We need the inner rim for the right front of a drone's hull. It carries the cover's seal and keeps spray out of the body.

Datum: the nose's point, y aft, x to the side, z up. The hull's outer rim passes through (x, y, z) = (16, 10, 6), (33, 30, 20), (55, 63, 42), (79, 118, 70) and (94, 180, 92). The rim starts at y 7, where it meets its left-hand partner on the centreline, and ends at y 180 against the next length.

- Hull and cover walls are 1.6 mm thick.
- The foam tape is 3 mm wide and 2 mm thick, squeezed to 1.3 mm. Its outer edge lies 0.2 mm inside the hull's outline. It presses with about 0.02 N/mm.
- A frame at y 150 leaves 6.5 mm inward from the hull's outline and 9 mm below the rim.

Outdoors, -20 to 55 °C, water jets to IPX5. 150 a year.

The 1.6 mm hull edge is too narrow for a 3 mm tape, so the coaming adds a ledge level with it. The rim curves in plan and climbs almost 90 mm, and the section has to follow both. Sintered PA12 does that without a tool, which suits 150 a year.

A leg 7 mm deep gives the glue its area on the hull's wall. From its foot the section slopes inward to the ledge, so the ledge is backed from below. At its inner edge, 4.5 mm inside the hull's outline, a lip 1.1 mm thick stands 4 mm up inside the cover. From y 7 aft, water that passes the tape meets this lip before it can run into the body. The section stays inside the 6.5 and 9 mm that the frame leaves.

At the nose a short 1.1 mm cross wall runs to the centreline, so that the lip doesn't end in an open gap between the two halves. Each end stops 0.05 mm short for glue.

The hull is hollow from y 2, and the cross wall reaches only 3 mm below the rim. With the wall alone, water that passes the tape round the nose drops into the hull and runs under it. So each half has a floor, 1.1 mm thick measured upright and 0.95 mm square to its slope, from the cross wall about 5.5 mm forward to the hull's wall. It lies 0.1 mm below the rim, so that it can't lift the tape off the hull's edge. The floor's edge is upright and the hull's wall leans, so the glue there fills a gap of about 0.1 to 0.4 mm.

The part in CadQuery (millimetres):

```python
"""Right nose coaming.

The stations below count the nose's point as y -580, z 347. The finished part has its origin on the hull's outer rim
at the brief's y 7, with y along the chord to the rim at y 180, x inboard and z up.
"""

import math
import cadquery as cq

bond = 0.1  # glue line
pod_rows = [(-580, 0, 347, 347, 347, 0), (-570, 16, 366, 353, 334, 3), (-550, 33, 386, 367, 323, 10), (-517, 55, 409, 389, 313, 22),
            (-462, 79, 435, 417, 303, 38), (-400, 94, 454, 439, 296, 50), (-330, 103, 467, 453, 292, 55), (-285, 106, 471, 458, 291, 56),
            (-150, 107, 475, 463, 291, 56), (-40, 107, 471, 459, 291, 56), (60, 107, 459, 447, 291, 56), (165, 106, 441, 428, 291, 56),
            (240, 98, 428, 413, 291, 54), (310, 77, 414, 396, 297, 38), (400, 38, 388, 362, 315, 10)]
pod_nose = pod_rows[0][0]
pod_wall = 1.6
coaming_t, coaming_leg, coaming_lip, coaming_depth = 1.1, 7, 4, 4.5  # the rim that carries the seal
coamings = {"nose": (-573, -400)}
nose_round = -574
nose_wall = 2  # the hull is hollow from so far behind the nose's point


def between(stations, values, at):
    """A smooth curve through the values that never overshoots them."""
    steps = [b - a for a, b in zip(stations, stations[1:])]
    rates = [(b - a) / h for a, b, h in zip(values, values[1:], steps)]
    slopes = [rates[0], *(3 * (g + h) / ((2 * h + g) / p + (h + 2 * g) / q) if p * q > 0 else 0 for p, q, g, h in zip(rates, rates[1:], steps, steps[1:])), rates[-1]]
    k = min(max(sum(station <= at for station in stations) - 1, 0), len(steps) - 1)
    t, h = (at - stations[k]) / steps[k], steps[k]
    return (1 + 2 * t) * (1 - t) ** 2 * values[k] + t * (1 - t) ** 2 * h * slopes[k] + t * t * (3 - 2 * t) * values[k + 1] + t * t * (t - 1) * h * slopes[k + 1]


def closing_in(first, last, steps):
    """Stations for a loft, closer together toward its end."""
    return [first + (last - first) * math.sin(1.4 * k / steps) / math.sin(1.4) for k in range(steps + 1)]


def pod_row(y):
    stations = [math.sqrt(row[0] - pod_nose) for row in pod_rows]
    half, belly, flat = (between(stations, [row[k] for row in pod_rows], math.sqrt(max(y - pod_nose, 0))) for k in (1, 4, 5))
    return half, chine(y), belly, flat


def chine(y):
    return between([row[0] for row in pod_rows], [row[3] for row in pod_rows], y)


def pod_point(y, t):
    """The skin at station y, from the belly's flat (t = 0) to the chine (t = 1)."""
    half, edge, belly, flat = pod_row(y)
    drop = edge - belly
    bilge = flat + 0.55 * (half - flat)
    poles = [(flat, belly), (bilge - 0.1 * (half - flat), belly), (bilge, belly + 0.1 * drop), (half - 0.2 * (half - flat), belly + 0.45 * drop), (half, edge)]
    x, z = (sum(math.comb(4, k) * t ** k * (1 - t) ** (4 - k) * p[i] for k, p in enumerate(poles)) for i in (0, 1))
    return cq.Vector(x, y, z)


def pod_half(y, depth, count=40):
    """The left half of that outline, depth under the skin, in the plane of the station."""
    if y < nose_round:
        centre, share = cq.Vector(0, nose_round, chine(nose_round)), math.sqrt((y - pod_nose - depth) / (nose_round - pod_nose - depth))
        return [cq.Vector(0, y, chine(y)) + (p - centre) * share for p in pod_half(nose_round, depth, count)]
    points, step = [], 1e-3
    for k in range(count + 1):
        t = k / count
        p = pod_point(y, t)
        along = (pod_point(y, t + step) - pod_point(y, t - step)).normalized()
        inward = cq.Vector(-along.z, 0, along.x)
        slope = (pod_point(y + step, t) - p).dot(inward) / step
        points.append(p + inward * (depth * math.hypot(1, slope)))
    return points


def pod_stations(first, last, steps):
    """Stations for a loft, with the nose's distance from the first and the last."""
    return [pod_nose + q * q for q in closing_in(math.sqrt(first), math.sqrt(last), steps)]


def coaming_wire(y):
    """The left coaming's section: a leg on the hull's wall, a ledge under the seal, and a lip that stands up inside the cover."""
    edge, wall = chine(y), pod_half(y, pod_wall + 1.3 * bond)[10:]
    skew = math.hypot(1, pod_row(y + 0.5)[0] - pod_row(y - 0.5)[0])
    foot, inner, thick = between([p.z for p in wall], [p.x for p in wall], edge - coaming_leg), pod_row(y)[0] - coaming_depth * skew, coaming_t * skew
    outline = [(wall[-1].x, 0), (foot, -coaming_leg), (foot - thick, -coaming_leg), (inner, -coaming_t), (inner, coaming_lip), (inner + thick, coaming_lip), (inner + thick, 0)]
    return cq.Wire.makePolygon([cq.Vector(x, y, edge + z) for x, z in outline], close=True)


def nose_floor(first, last):
    """The left floor just under the tape, from the hull's wall at the nose back into the cross wall."""
    front, low, sides = pod_nose + nose_wall + bond, coaming_t + bond, []
    for y in (front, pod_nose + 4.7, first):  # straight between these, its edge stays inside the hull's curve
        wall = pod_half(y, pod_wall + 1.3 * bond)[10:]
        sides.append((between([p.z for p in wall], [p.x for p in wall], chine(y) - low), y))
    outline = [(bond / 2, front), *sides, (sides[-1][0], last), (bond / 2, last)]
    slope = (chine(first) - chine(front)) / (first - front)
    wire = cq.Wire.makePolygon([cq.Vector(x, y, chine(front) - low + slope * (y - front)) for x, y in outline], close=True)
    return cq.Workplane(obj=cq.Solid.extrudeLinear(wire, [], cq.Vector(0, 0, coaming_t)))


def coaming_at(length):
    """The frame of one of its lengths, with y along the chord."""
    first, last = (cq.Vector(pod_row(y)[0], y, chine(y)) for y in coamings[length])
    across = (last - first).cross(cq.Vector(0, 0, 1))
    return cq.Location(cq.Plane(first, across, across.cross(last - first)))


first, last = coamings["nose"][0] + bond / 2, coamings["nose"][1] - bond / 2
rim = cq.Workplane(obj=cq.Solid.makeLoft([coaming_wire(y) for y in pod_stations(first - pod_nose, last - pod_nose, 30)]))

y = first + 0.5
cross_wall = (
    cq.Workplane("XY")
    .box(pod_row(y)[0] - coaming_depth - coaming_t - bond / 2, coaming_t, 3 + coaming_lip - 0.2, centered=False)
    .translate((bond / 2, y, chine(y) - 3))
)
rim = rim.union(cross_wall).union(nose_floor(first, y + coaming_t / 2))

piece = cq.Workplane(obj=rim.val().moved(coaming_at("nose").inverse))

result = piece.mirror("YZ")
```
